- Job: the middle reduction of a toy-size gearmotor. The gear runs loose on the nylon output shaft, which turns the same way but slower.
- Datum: top of the housing boss round that shaft; z points away from the boss. The boss is 7.4 mm across, the shaft 5.4 mm.
- The gear is fitted before the shaft and must stay centred until then.
- Driver: 9 teeth, module 0.5, profile shift 0.4, on an axis 11 mm away, from z −1.2 to 3.2. Reduction 35:9.
- Driven: 22 teeth, module 0.6, profile shift 0.1, on that same axis, from z 3.3 to 5.0. Reduction 22:14.
- Above: the output gear's face at z 5.3. Below: another gear's teeth reach up to z −1.3.
- Torque: 66 N mm with the car's wheel held.
- Speed: 830 rpm free, the shaft 220 rpm.

The ratios set 35 teeth on the wheel and 14 on the pinion, moulded as one piece in acetal, which slides well on a nylon shaft. The difference in speed is only about 610 rpm, so a greased plain bore of 5.55 mm is enough.

A recess in the back, 7.7 mm wide and 0.8 mm deep, drops over the boss. It centres the gear until the shaft is pushed through, and its floor sets the height with 0.1 mm of play. The top leaves another 0.1 mm under the output gear.

The pinion must fit round the bore. At module 0.6, with a shift of 0.25, about 0.75 mm of wall remains under the rounded roots. It carries 66 / 4.2 = 16 N at the pitch circle.

The wheel is 2.8 mm thick and the pinion 3.1 mm long. Chamfers on the pinion's top edges and lead-ins at both mouths let the next parts drop in.

The model, in FreeCAD:

```python
"""Second gear. Its wheel's back lies on z = 0, which is z -0.7 from the brief's datum.
SECOND_BACK and SECOND_TOP are heights from the housing's parting face, 0.3 above that datum."""

import math
import FreeCAD as App
import Part
from FreeCAD import Vector

SHAFT_BORE = 5.55
LEAD_IN = 0.3
PRESSURE_ANGLE, BACKLASH = 20, 0.08
SECOND_WHEEL = (0.5, 35, -0.4, 18.35, 16.45)
SECOND_PINION = (0.6, 14, 0.25, 10, 7.7)
SECOND_BACK, SECOND_FACE, SECOND_TOP = -1, 2.8, 4.9
PILOT_D, PILOT_DEPTH = 7.7, 0.8  # the second gear's recess, which drops over the base's boss


def polar(radius, degrees):
    return Vector(radius * math.cos(math.radians(degrees)), radius * math.sin(math.radians(degrees)), 0)


def lead_in(diameter):
    """The chamfer of a bore whose mouth lies on z = 0 and looks down."""
    return Part.makeCone(diameter / 2 + LEAD_IN, diameter / 2, LEAD_IN)


def tangent_arc(start, end, tangent):
    """The arc from start to end that leaves start along the tangent."""
    chord = end - start
    length = chord.Length
    bisector = chord / length + tangent / tangent.Length
    middle = start + bisector * (length / bisector.dot(bisector))
    return Part.Arc(start, middle, end).toShape()


def gear_outline(module, teeth, shift, tip_d, foot_d):
    """Involute teeth with fully rounded roots, the first on x; each flank is the arc through three points of its involute."""
    pitch_r, angle, pitch = module * teeth / 2, math.radians(PRESSURE_ANGLE), 360 / teeth
    base_r, tip_r, foot_r = pitch_r * math.cos(angle), tip_d / 2, foot_d / 2
    thickness = module * (math.pi / 2 + 2 * shift * math.tan(angle)) - BACKLASH / 2
    start_r = max(base_r, foot_r)

    def half(radius):
        roll = math.acos(min(base_r / radius, 1))
        return math.degrees(thickness / (2 * pitch_r) + math.tan(angle) - angle - math.tan(roll) + roll)

    edges = []
    for middle in [k * pitch for k in range(teeth)]:
        if foot_r < base_r:
            edges.append(Part.LineSegment(*[polar(r, middle - half(r)) for r in (foot_r, base_r)]).toShape())
        edges.append(Part.Arc(*[polar(r, middle - half(r)) for r in (start_r, (tip_r + 2 * start_r) / 3, tip_r)]).toShape())
        edges.append(Part.Arc(*[polar(tip_r, middle + side * half(tip_r)) for side in (-1, 0, 1)]).toShape())
        flank = Part.Arc(*[polar(r, middle + half(r)) for r in (tip_r, (tip_r + 2 * start_r) / 3, start_r)]).toShape()
        edges.append(flank)
        if foot_r < base_r:
            flank = Part.LineSegment(*[polar(r, middle + half(r)) for r in (base_r, foot_r)]).toShape()
            edges.append(flank)
        edges.append(tangent_arc(
            polar(foot_r, middle + half(foot_r)),
            polar(foot_r, middle + pitch - half(foot_r)),
            flank.tangentAt(flank.LastParameter),
        ))
    return Part.Face(Part.Wire(edges))


def pinion_teeth(gear, foot, top):
    """A pinion from foot to top, with the ends of its teeth chamfered for the wheel that drops into mesh."""
    tip_r = gear[3] / 2
    teeth = gear_outline(*gear).translated(Vector(0, 0, foot)).extrude(Vector(0, 0, top - foot))
    corners = [
        Vector(tip_r - 2 * LEAD_IN, 0, top),
        Vector(tip_r + 2 * LEAD_IN, 0, top - 2 * LEAD_IN),
        Vector(tip_r + 2 * LEAD_IN, 0, top),
    ]
    profile = Part.Face(Part.makePolygon(corners + corners[:1]))
    return teeth.cut(profile.revolve(Vector(0, 0, 0), Vector(0, 0, 1), 360))


height = SECOND_TOP - SECOND_BACK
gear = gear_outline(*SECOND_WHEEL).extrude(Vector(0, 0, SECOND_FACE))
gear = gear.fuse(pinion_teeth(SECOND_PINION, SECOND_FACE, height)).removeSplitter()
gear = gear.cut(Part.makeCylinder(SHAFT_BORE / 2, height))
gear = gear.cut(Part.makeCylinder(PILOT_D / 2, PILOT_DEPTH))
gear = gear.cut(lead_in(PILOT_D))
top_lead_in = lead_in(SHAFT_BORE)
top_lead_in.Placement = App.Placement(Vector(0, 0, height), App.Rotation(Vector(1, 0, 0), 180))
gear = gear.cut(top_lead_in)

result = gear.removeSplitter()
Part.show(result)
```
